- Bearing for a crank that swings 90 degrees, at up to 60 degrees/s, on a fixed steel shaft in a lamp arm.
- Shaft: 7.95 mm, smooth stainless steel.
- Crank hub: acrylic, 18 mm thick, with an 11 mm bore right through.
- Datum: the hub's inner face. Another moving bar lies 1.5 mm from it, and crank and bar must not rub hard on each other.
- Load: a link pulls with up to 67 N in a plane 29.5 mm from the hub's middle, so it also tries to tilt the crank. A spring adds up to 41 N.
- No oil or grease, which would reach the acrylic. Two a year.

Tilt matters more than pressure here. Even 67 + 41 = 108 N on an 8 x 17.8 mm barrel is under 1 MPa, but the link's pull off to one side twists the crank by 67 N x 29.5 mm = 2 N m. That presses on the barrel's ends with a further 6 x 2000 / (8 x 17.8²) = 4.7 MPa, about 5.5 MPa in all, which dry acetal bears at the 4 mm/s of this swing. So the bearing runs through the whole hub. With 0.09 mm of play over 19 mm it can lean 0.3 degrees; a 6 mm bush would allow three times that.

Acetal runs dry on steel, and is turned and reamed from rod. The barrel is 11.08 mm, a light press in the hub. That closes the 8.1 mm bore by about 0.06 mm, which leaves the running play.

A flange 14 mm across and 1.3 mm thick fills the gap to the next bar but for 0.2 mm, and serves as the thrust face. The barrel stops 0.2 mm short of the hub's far face. A 0.4 mm chamfer leads it in.

The part in CadQuery (millimetres):

```python
"""Sleeve. The crank's bearing, through the whole of its hub."""

import cadquery as cq

ACRYLIC = 6
PRESS = 0.08
LEAD_IN = 0.4
BUSH_D = 11
FLANGE_D = 14
FLANGE_T = 1.3
END_PLAY = 0.2
BUSH_BORE = 8.1  # pressing the bush in closes it by 0.06
DOUBLERS = 2
CRANK_STACK = (1 + DOUBLERS) * ACRYLIC


bore = BUSH_BORE
d = BUSH_D + PRESS
length = CRANK_STACK - END_PLAY
flange_d = FLANGE_D
flange = FLANGE_T

bush = (
    cq.Workplane("XY")
    .circle(flange_d / 2)
    .extrude(flange)
    .faces("<Z")
    .workplane()
    .circle(d / 2)
    .extrude(length)
    .faces("<Z")
    .workplane()
    .hole(bore)
    .faces("<Z")
    .edges()
    .chamfer(LEAD_IN)
)

result = bush
```
